- Ties the cords of a wind chime's tubes to the rim above them. Four sit on each rim, 90° apart.
- Datum: the rim's axis and plane.
- Rim: a closed ring of 2 mm wire, 28 mm centre-line radius.
- Two 0.9 mm nylon cords, from the tubes on either side, are knotted on about 30 mm from the axis and 5 mm below the rim. That radius sets the space round the striker.
- Over one anchor a coil passes, its underside 2.6 mm above the rim's centre.
- Steady load: 0.13 N down, with small jerks as tubes are struck.
- It may not slide along the rim or let a cord slip out.
- Porch air, copper look. 80,000 a year.

Two things have to be held, a rim and a knot, so the anchor is a figure of eight in 1.4 mm wire. The load is tiny; ease of bending matters more, and soft low-carbon steel can be closed round the rim with pliers.

The upper eye wraps 290° round the rim with a bore of 2.06 mm, a close fit on 2 mm wire that solder then locks against sliding. Its top stands 2.4 mm above the rim's centre and clears the coil.

The lower eye is a full turn with a 2.8 mm bore, which leaves room for the cord. Its free end lies beside the wire with 0.1 mm between, so a 0.9 mm cord can't escape.

The two eyes are 3.83 mm apart between centres. Tilted 30° outward on the rim, the anchor brings the knots to 29.9 mm from the axis and 5.4 mm below the rim. It is copper-plated, then lacquered after soldering.

The model, in OpenSCAD:

```openscad
// Anchor.

$fn = 96;

PLAY = 0.03;
WIRE = 1.4;
EYE_R = 2.1;
RIM_WIRE = 2;
ANCHOR_WRAP_R = (RIM_WIRE + WIRE) / 2 + PLAY;
ANCHOR_WRAP = 290;

d = WIRE;
shift = WIRE + 3 * PLAY;  // sideways step of the eye over its full turn
lap = 0.5;                // degrees that the wire runs on into its neighbours

// Wire bent round the z axis, from one angle to another.
module bend(r, from, to) {
    rotate(from)
        rotate_extrude(angle = to - from)
            translate([r, 0])
                circle(d = d);
}

// A full turn for the cord round the origin, and above it the wrap round the rim.
module anchor() {
    // first half of the eye, leaning from the shifted end to the plane of the wrap
    translate([0, shift / 2, 0])
        rotate([90 - atan2(shift, 2 * EYE_R), 0, 0])
            bend(norm([shift, 2 * EYE_R]) / 2, 90, 270);

    // second half of the eye
    rotate([90, 0, 0])
        bend(EYE_R, -90 - lap, 90 + lap);

    // wrap, from its start at the top of the eye
    translate([0, 0, EYE_R + ANCHOR_WRAP_R])
        rotate([90, 0, 0])
            bend(ANCHOR_WRAP_R, -90 - ANCHOR_WRAP, -90);
}

anchor();
```
